The last bending link of a robot's wrist swings ±120° in a fork and carries the drive that turns the tool. Its bend axis y and tool axis x cross at right angles; measure from there, with the tool toward -x. The fork's cheeks stand at y = -39 and +33 mm, and its root is 43 mm away, or 41 mm in the corner beside the cheek at y = -39.

- Bend reducer: case 72 mm across, seated at y = -22, eight M3 on 64.
- Opposite, a hollow bearing stub: seat at y = 31, pilot 22, four M3 on 30. Cables enter through it.
- Fixed stop pin: 8 mm, on a 33 mm radius, on the side of the fork's root, reaching in to y = 25. Buffers are 9.5 mm across.
- Tool motor: 38 mm round with a 60 mm flange, seated at x = -49, six M3 on 52. A 60 mm reducer lies in front of it. With its slip ring it reaches 26 mm behind the crossing.
- Zeroing: at 35° of bend a 3 mm gauge pin comes through the cheek at y = -39 into the nose, 46.5 mm from the bend axis. For the tool's turn, a 3 mm blade lies in notches of nose and tool flange.

Torque peaks at 57 N m in bending. Mist and dust; 1,000 a year.

The body is a barrel across the fork with a nose toward the tool, hollow for motor and cables. It rides at the end of the arm, so it is aluminium, sand cast over a core and bored where the drives sit.

- **Barrel:** 80 mm across and 69 mm long. It clears the fork's root by 3 mm, or 1 mm in the corner, and its cheeks by 1 and 2 mm.
- **Nose:** 64 mm across round a 60 mm bore. The 2 mm rim only centres the motor flange and the reducer; six M3 threads in the thick floor behind take the torque.
- **Motor room:** 39 mm across, ending 29 mm behind the crossing. A channel along its side takes the motor's leads, so the motor slides in already wired. Four of the bend reducer's eight M3 holes lie over this room, and at the usual 7.25 mm deep they would break about 1 mm into it. So all eight are drilled 5.2 mm deep, which leaves a wall of 0.6 mm, and threaded 4.5 mm with a bottoming tap; the screws reach in 4 mm.
- **Stop:** a curved groove 7 mm deep lets the pin pass. It runs 136° each way, which leaves room for a buffer at each end beyond 120°.

The part in build123d (millimetres):

```python
"""Wrist body."""

import math
from collections import namedtuple
from functools import cache
from build123d import *

X, Y, Z = Vector(1, 0, 0), Vector(0, 1, 0), Vector(0, 0, 1)
RANGES = {"A1": (-170, 170), "A2": (-185, 65), "A3": (-137, 163), "A4": (-185, 185), "A5": (-120, 120), "A6": (-350, 350)}
GAUGE_D = 3
PITCH = {2: 0.4, 3: 0.5, 4: 0.7, 5: 0.8, 6: 1, 8: 1.25, 10: 1.5, 12: 1.75, 14: 1.5, 16: 1.5, 20: 1.5}
TAP_DRILL = {3: 2.5, 4: 3.3, 5: 4.2, 6: 5, 8: 6.8, 10: 8.5, 12: 10.2, 14: 12.5, 16: 14.5, 20: 18.5}
DRILL_POINT = 140
Motor = namedtuple("Motor", "square flat length flange pilot pcd screw shaft reach can can_length")
A6_MOTOR = Motor(38, 0, 64, 3, 60, 52, 3, 8, 11, 0, 0)  # round, with a hollow shaft
A6_LEAD_WAY = 11
Reducer = namedtuple("Reducer", "flange thick body depth pcd count screw output height step out_pcd out_count out_screw shaft bearing")
A5_REDUCER = Reducer(72, 12, 72, 0, 64, 8, 3, 54, 17, 1, 42, 6, 4, 22, 3)  # built round a flat gear set of size 20, 70 x 14
A6_REDUCER = Reducer(60, 16, 60, 0, 52, 6, 3, 44, 21, 1, 29, 4, 4, 15, 4.5)  # built round one of size 17, 60 x 12.5
OVERTRAVEL = 1
FORK_NEAR = -39
A5_GAUGE_R = 46.5
BARREL_R, BARREL_NEAR, BARREL_FAR, A5_SEAT = 40, -38, 31, FORK_NEAR + A5_REDUCER.height
WRIST_NECK_D, NOSE_D, NOSE_FROM, NOSE_TO, A6_SEAT, MOTOR_ROOM = 60, 64, 44, 72, 52, 29
TRUNNION_PILOT = 22
TRUNNION_PCD = 30
A5_STOP_R = 33
A5_PIN_D = 8
A5_GROOVE = (8.7, 7)
A5_BUFFER_D = 9.5


def polar(r, angle, centre=(0, 0)):
    return (centre[0] + r * math.cos(math.radians(angle)), centre[1] + r * math.sin(math.radians(angle)))


def circle(pcd, count, start=None, centre=(0, 0)):
    """Evenly spaced points that straddle the first axis, unless a start is given."""
    return [polar(pcd / 2, (180 / count if start is None else start) + 360 * k / count, centre) for k in range(count)]


def case_ring(r, centre=(0, 0)):
    return circle(r.pcd, r.count, centre=centre)


def rectangle(u0, u1, v0, v1, radius=0):
    return [(u0, v0, radius), (u1, v0, radius), (u1, v1, radius), (u0, v1, radius)]


def square(centre, side, radius=0):
    return rectangle(centre[0] - side / 2, centre[0] + side / 2, centre[1] - side / 2, centre[1] + side / 2, radius)


def across(way, level):
    """The plane square to an axis at that level; it is drawn on in y z, x z or x y."""
    return Plane.YZ.offset(level) if way.X else Plane.XZ.offset(-level) if way.Y else Plane.XY.offset(level)


def spot(way, level, pair=(0, 0)):
    return across(way, level).from_local_coords(tuple(pair))


def spots(way, level, pairs):
    return [spot(way, level, p) for p in pairs]


def frame(at, way, x=None):
    return Location(Plane(origin=at, x_dir=x or (Y if abs(way.X) > 0.99 else (X - way * way.X)), z_dir=way))


def rounded(corners, inset=0):
    """For each corner (u, v, radius) of a polygon drawn in by inset: its arc's start, middle and end, and the radius, negative clockwise."""
    points = [Vector(c[0], c[1]) for c in corners]
    sense = math.copysign(1, sum(a.cross(b).Z for a, b in zip(points, points[1:] + points[:1])))
    arcs = []
    for k, corner in enumerate(corners):
        a, b = (points[k] - points[k - 1]).normalized(), (points[(k + 1) % len(points)] - points[k]).normalized()
        turn = math.atan2(a.cross(b).Z, a.dot(b))
        side = math.copysign(1, turn)
        tip = points[k] + Z.cross(a + b) * (sense * inset / (1 + a.dot(b)))
        radius = max(corner[2] - inset * side * sense, 0.5) if len(corner) > 2 and corner[2] else 0
        leg = radius * math.tan(abs(turn) / 2)
        middle = tip + (b - a).normalized() * radius * (1 / math.cos(turn / 2) - 1) if radius else tip
        arcs.append((tip - a * leg, middle, tip + b * leg, radius * side))
    return arcs


def outline(corners, inset=0):
    """A polygon with rounded corners, as a face."""
    arcs = rounded(corners, inset)
    with BuildSketch(mode=Mode.PRIVATE) as sketch:
        with BuildLine():
            for before, (start, middle, end, radius) in zip(arcs[-1:] + arcs, arcs):
                if (start - before[2]).length > 1e-6:
                    Line(before[2], start)
                if radius:
                    ThreePointArc(start, middle, end)
        make_face()
    return sketch.face()


def turned(profile, at=(0, 0, 0), way=Z, mode=Mode.ADD):
    """Revolves corners (radius, height, fillet) about an axis."""
    return revolve(frame(at, way) * (Plane.XZ * outline(profile)), Axis(at, way), mode=mode)


def rod(d, start, end, at=(0, 0, 0), way=Z, bore=0, mode=Mode.ADD):
    return turned(rectangle(bore / 2, d / 2, start, end), at, way, mode)


def drafted(corners, way, levels, mode=Mode.ADD):
    """Lofts an outline through (level, inset) pairs: a block or pocket with draft."""
    return loft([across(way, level) * outline(corners, inset) for level, inset in levels], ruled=True, mode=mode)


Holes = namedtuple("Holes", "name way at d depth kind over sink through runout", defaults=("drill", 0, 0, False, 2.5))  # drill, flat, tap or ream; a tap's runout is in pitches
Bore = namedtuple("Bore", "name way at d depth cored over lead", defaults=(0, 0, 0.5))
Facing = namedtuple("Facing", "name way level corners over")  # free all round
Groove = namedtuple("Groove", "name way level path width over")  # two points, or three on an arc


def pilot_drill(holes):
    """Diameter and depth of the drilling that comes before a tap or a reamer."""
    if holes.kind == "tap":
        return TAP_DRILL[holes.d], holes.depth + (0 if holes.through else holes.runout * PITCH[holes.d])
    if holes.kind == "ream":
        return round(holes.d - 0.2, 1), holes.depth + (0 if holes.through else 1)
    return holes.d, holes.depth


def machine(*features):
    """Cuts the features from the piece that is being built."""
    for f in features:
        if isinstance(f, Holes):
            (d, depth), r = pilot_drill(f), f.d / 2
            tip = 0 if f.kind == "flat" or f.through else d / 2 / math.tan(math.radians(DRILL_POINT / 2))
            mouth = [(f.sink / 2, 0), (r, r - f.sink / 2)] if f.sink else [(r, f.over)]
            pilot = [(d / 2, -f.depth), (d / 2, -depth)] if depth > f.depth else []
            cutter = turned([(0, f.over), *mouth, (r, -f.depth), *pilot, (0, -depth - tip)], mode=Mode.PRIVATE)
            with Locations(*[frame(p, f.way) for p in f.at]):
                add(cutter, mode=Mode.SUBTRACT)
        elif isinstance(f, Bore):
            r = f.d / 2
            mouth = [(r + f.lead, 0), (r, -f.lead)] if f.lead else [(r, f.over)]
            turned([(0, f.over), *mouth, (r, -f.depth), (0, -f.depth)], f.at, f.way, Mode.SUBTRACT)
        elif isinstance(f, Groove):
            with BuildSketch(across(f.way, f.level), mode=Mode.PRIVATE) as track:
                with BuildLine() as middle:
                    (Line if len(f.path) == 2 else ThreePointArc)(*f.path)
                SlotArc(middle.wire(), f.width)
            extrude(track.sketch, f.over, dir=f.way, mode=Mode.SUBTRACT)
        else:
            extrude(across(f.way, f.level) * outline(f.corners), f.over, dir=f.way, mode=Mode.SUBTRACT)


def tapped(name, way, level, pairs, size, depth, **more):
    return Holes(name, way, spots(way, level, pairs), size, depth, "tap", **more)


def reamed(name, way, level, pairs, d, depth, **more):
    return Holes(name, way, spots(way, level, pairs), d, depth, "ream", **more)


@cache
def wrist_casting():
    with BuildPart() as casting:
        turned([(0, BARREL_NEAR - 4), (BARREL_R, BARREL_NEAR - 4, 3), (BARREL_R, BARREL_FAR + 4, 6), (0, BARREL_FAR + 4)], way=Y)
        turned([(0, 10), (WRIST_NECK_D / 2, 10), (WRIST_NECK_D / 2, NOSE_FROM - 1), (NOSE_D / 2, NOSE_FROM, 1), (NOSE_D / 2, NOSE_TO + 4), (0, NOSE_TO + 4)], way=-X)
        drafted(rectangle(-NOSE_TO - 2.8, 50, BARREL_NEAR - 3, BARREL_FAR + 3), Z, [(-BARREL_R - 1, 1), (0, 0), (BARREL_R + 1, 1)], Mode.INTERSECT)
    return casting.part


def lead_channel(end, mode=Mode.ADD):
    """It is cored beside the bore of motor 6, whose leads lie in it as the motor slides in."""
    rod(A6_LEAD_WAY, 0, end, (0, A6_MOTOR.square / 2, 0), -X, mode=mode)


A5_STOP_SWING = RANGES["A5"][1] + OVERTRAVEL + 2 * math.degrees(math.asin((A5_PIN_D + A5_BUFFER_D) / 4 / A5_STOP_R))
WRIST_CUTS = [
    Facing("near face", -Y, BARREL_NEAR, square((0, 0), 82), 4),
    Bore("A5 reducer seat", -Y, spot(Y, BARREL_NEAR), A5_REDUCER.flange, A5_SEAT - BARREL_NEAR),
    tapped("A5 case screws", -Y, A5_SEAT, case_ring(A5_REDUCER), 3, 4.5, runout=1.4),  # with a bottoming tap, for four lie over the motor room
    reamed("gauge hole of A5", -Y, -NOSE_D / 2, [(-A5_GAUGE_R, 0)], GAUGE_D, 4),
    Bore("far face", Y, spot(Y, BARREL_FAR), 84, 0, over=4, lead=0),
    Bore("trunnion pilot and cable way", Y, spot(Y, BARREL_FAR), TRUNNION_PILOT, 17),
    Groove("way of the gripper's lead", Y, 14, [(0, 0), (17, 0)], 8, BARREL_FAR - 14),
    Groove("A5 stop groove", Y, BARREL_FAR - A5_GROOVE[1], [polar(A5_STOP_R, a) for a in (-A5_STOP_SWING, 0, A5_STOP_SWING)], *A5_GROOVE),
    tapped("trunnion screws", Y, BARREL_FAR, circle(TRUNNION_PCD, 4), 3, 8),
    Facing("nose", -X, -NOSE_TO, square((0, 0), 66), 3),
    Bore("A6 reducer seat", -X, spot(X, -NOSE_TO), A6_REDUCER.flange, NOSE_TO - A6_SEAT + A6_MOTOR.flange),
    Holes("A6 motor room", -X, [spot(X, A6_MOTOR.flange - A6_SEAT)], A6_MOTOR.square + 1, A6_SEAT - A6_MOTOR.flange + MOTOR_ROOM, "flat"),
    tapped("A6 case screws", -X, A6_MOTOR.flange - A6_SEAT, case_ring(A6_REDUCER), 3, 7),
    Groove("zero notch of A6", -X, 1.5 - NOSE_TO, [(0, NOSE_D / 2 + s * 4) for s in (-1, 1)], GAUGE_D, 1.5),
]

with BuildPart() as wrist:
    add(wrist_casting())
    lead_channel(A6_SEAT, Mode.SUBTRACT)
    machine(*WRIST_CUTS)

result = wrist.part
```
